Small radio modules need a home beside the ballast tank in a model submersible, and the same piece must hold two ribs apart. Places are (starboard, up) from the hull axis.

The ribs stand 84 mm apart on M4 rods; yours are the two port rods, at (-42, 26) and (-44, -20). End nuts clamp each rod with about 150 N. The tank, 75 across, has its axis at (0, 15), so its side reaches -37.5. Everything must stay within 54 mm of the hull axis.

The modules stick on with tape. The longest pair measures 42 x 22 x 10 and 24 x 16 x 8, end to end. It is dry in there. Each boat takes two, so ten a year.

Between tank and hull there is room for a thin wall only. I put a 1.6 mm plate from -40 to -38.4, which clears the tank by 0.9 and leaves the outer side free for the modules. It is 49 high and 84 long; the longest pair uses 66.

Two tubes along the rods, 7.4 outside and 4.4 inside, act as the spacers. Each has 27.8 mm² of section, so 150 N gives 5.4 MPa, which PETG bears. The upper tube merges with the plate. The lower one stands further out and is joined by a small foot, 3 x 5 in section.

The whole piece is one constant section, so it is printed standing on its end. The rod holes come out round and it needs no supports.

CAD program (build123d, mm):

```python
"""Side tray. It spaces two ribs on the port rods, and carries two modules."""

from build123d import *

RIB_T = 4
END_RIB_T = 3
RIB_X = dict(bow=164, tank=206, middle=294, gear=382, motor=444.5)
RODS = ((-42, 26), (42, 26), (-44, -20), (44, -20))
SLEEVE_BORE = 4.4
TRAY_Y = -40
TRAY_T = 1.6
FAR = 1000  # beyond the boat
BAY = dict(bow=RIB_X["tank"] - RIB_X["bow"] - END_RIB_T, tank=RIB_X["middle"] - RIB_X["tank"] - RIB_T, stern=RIB_X["motor"] - RIB_X["gear"] - RIB_T)


def through(d, places):
    """Holes right through, along the local z of each place."""
    with Locations(*places):
        Cylinder(d / 2, FAR, mode=Mode.SUBTRACT)


rods = [p for p in RODS if p[0] < 0]
with BuildPart() as tray:
    with BuildSketch():
        with Locations(*rods):
            Circle(3.7)
        with Locations((TRAY_Y, rods[1][1] - 2)):
            Rectangle(TRAY_T, rods[0][1] - rods[1][1] + 3, align=(Align.MIN, Align.MIN))
            Rectangle(3, 5, align=(Align.MAX, Align.MIN))
    extrude(amount=BAY["tank"])
    through(SLEEVE_BORE, rods)

result = tray.part
```
